Three joints in a robot arm's linkage each hang a swinging eye on one side of its support. Design the pin they share, 450 a year.

Take the support's face as datum. Behind it is a bore of 50 mm, 50 mm deep, with a 13.5 mm hole through its floor, which is 5 or 10 mm thick. In front, the eye starts at 5 mm and ends at 65 mm. It holds two taper roller bearings 32010 (50 × 80 × 20), at 16 to 36 mm and 41 to 61 mm, their large ends facing each other. A cover closes the eye at 65 mm, and preload is set from that side.

The eye pulls across the pin with 32 kN in work and 73 kN in an emergency stop, centred 38.5 mm from the datum. It swings to and fro; the pin must not turn or creep out.

This is a cantilever, and bending at the support's face settles it. A 50 mm section has 12,270 mm³, so 73 kN at 38.5 mm gives 229 MPa and daily work gives 100. Quenched and tempered 42CrMo4 carries both. I keep one diameter from the seat into the first bearing, because a step there would raise the stress where it is highest.

The pin is turned from bar and ground on both sides of a collar. The collar, 57 mm across and 5 mm wide, fills the space between the cones and gives both a shoulder, so the cover can preload the pair through it.

Both ground lengths are 50.03 mm: a press fit in the support and under the cones. An M12 thread, 30 mm deep in the buried end, takes a screw through the support's floor that draws the pin down. The free end stops at 59.5 mm, inside the last cone and clear of the cover. Lead-ins of 0.5 mm start the presses.

The model, in build123d:

```python
"""Pivot pin."""

from collections import namedtuple
from build123d import *

LEAD_IN = 0.5
GAP = 5
TIGHT = 0.03
PITCH = {3: 0.5, 4: 0.7, 5: 0.8, 6: 1, 8: 1.25, 10: 1.5, 12: 1.75, 16: 2, 20: 2.5, 24: 3, 32: 1.5}
SMALL_BEARING = (50, 80, 20, 20, 15.5)  # bore, outside, width in all, cone, cup
EYE_FLOOR = 11
PIN_D = SMALL_BEARING[0]
PIN_SPIGOT = 50
PIN_COLLAR = (57, 5)
TAIL_SPIGOT = 95
FLIP = Rot(180, 0, 0)


def section(points):
    """Half the section of a round piece, from (r, z) points."""
    return Face(Wire.make_polygon([(r, 0, z) for r, z in points]))


def stepped(*steps, inside=False):
    """(r, z) points of cylinders (diameter, from, to) in a row, with a lead-in on every edge that stands out."""
    points, out = [], -1 if inside else 1
    for k, (d, start, end) in enumerate(steps):
        first = k == 0 or out * (d - steps[k - 1][0]) > 4 * LEAD_IN
        last = k == len(steps) - 1 or out * (d - steps[k + 1][0]) > 4 * LEAD_IN
        points += [(d / 2 - out * LEAD_IN, start), (d / 2, start + LEAD_IN)] if first else [(d / 2, start)]
        points += [(d / 2, end - LEAD_IN), (d / 2 - out * LEAD_IN, end)] if last else [(d / 2, end)]
    return points


class Round(namedtuple("Round", "outside inside", defaults=[()])):
    """A turned piece: its outer and inner contour, both with z rising."""

    def section(self):
        return section([*self.outside, *(self.inside[::-1] or [(0, self.outside[-1][1]), (0, self.outside[0][1])])])


class Drilling(namedtuple("Drilling", "at d depth kind through head sink fine", defaults=["plain", True, 0, 0, 0])):
    """A plain, tapped or reamed hole: at is its mouth, z pointing out; head is a counterbore (diameter, depth), sink a countersink's diameter, fine a fine thread's pitch."""

    def pitch(self):
        return self.fine or PITCH[self.d]

    def core(self):
        """Diameter and depth of the drill."""
        if self.kind == "tap":
            return round(self.d - self.pitch() + 0.01, 1), self.depth + 3 * self.pitch()
        return (self.d - (0.2 if self.d < 13 else 0.5), self.depth) if self.kind == "ream" else (self.d, self.depth)

    def solid(self):
        r, (drill, reach), above = self.d / 2, self.core(), 0.5
        points = [(r, above)]
        if self.head:
            points = [(self.head[0] / 2, above), (self.head[0] / 2, -self.head[1]), (r, -self.head[1])]
        if self.sink:
            points = [(self.sink / 2, above), (self.sink / 2, 0), (r, r - self.sink / 2)]
        end = [(0, -self.depth)] if self.through else [(drill / 2, -self.depth), (drill / 2, -reach), (0, -reach - 0.3 * drill)]
        return self.at * Solid.revolve(section(dict.fromkeys([(0, above), *points, (r, -self.depth), *end])), 360, Axis.Z)


def tapped(places, size, depth, through=False, head=0):
    return [Drilling(at, size, depth, "tap", through, head) for at in places]


def solids(holes):
    return [hole.solid() for hole in holes]


FIRST_CUP = GAP + EYE_FLOOR
COLLAR_START = FIRST_CUP + SMALL_BEARING[2]
SECOND_CUP = COLLAR_START + PIN_COLLAR[1] + SMALL_BEARING[2]


def pin_steps(spigot):
    return [(PIN_D + TIGHT, -spigot, COLLAR_START), (PIN_COLLAR[0], COLLAR_START, COLLAR_START + PIN_COLLAR[1]), (PIN_D + TIGHT, COLLAR_START + PIN_COLLAR[1], SECOND_CUP - 1.5)]


PIVOT_PIN, LONG_PIN = (Round(stepped(*pin_steps(spigot))) for spigot in (PIN_SPIGOT, TAIL_SPIGOT))
PIN_HOLES, LONG_PIN_HOLES = (tapped([Pos(0, 0, -spigot) * FLIP], 12, 30) for spigot in (PIN_SPIGOT, TAIL_SPIGOT))


def ring(bore, outside, length, start=0):
    return revolved([(bore / 2, start), (outside / 2, start), (outside / 2, start + length), (bore / 2, start + length)])


def revolved(points, plus=(), less=()):
    with BuildPart() as part:
        revolve(section(points), Axis.Z)
        if plus:
            add(plus)
        if less:
            add(less, mode=Mode.SUBTRACT)
    return part.part


shape = PIVOT_PIN
holes = PIN_HOLES
groove = None

with BuildPart() as part:
    revolve(shape.section(), Axis.Z)
    if groove:
        add(ring(groove[0], 2 * groove[0], groove[2] - groove[1], groove[1]), mode=Mode.SUBTRACT)
    if holes:
        add(solids(holes), mode=Mode.SUBTRACT)

result = part.part
```
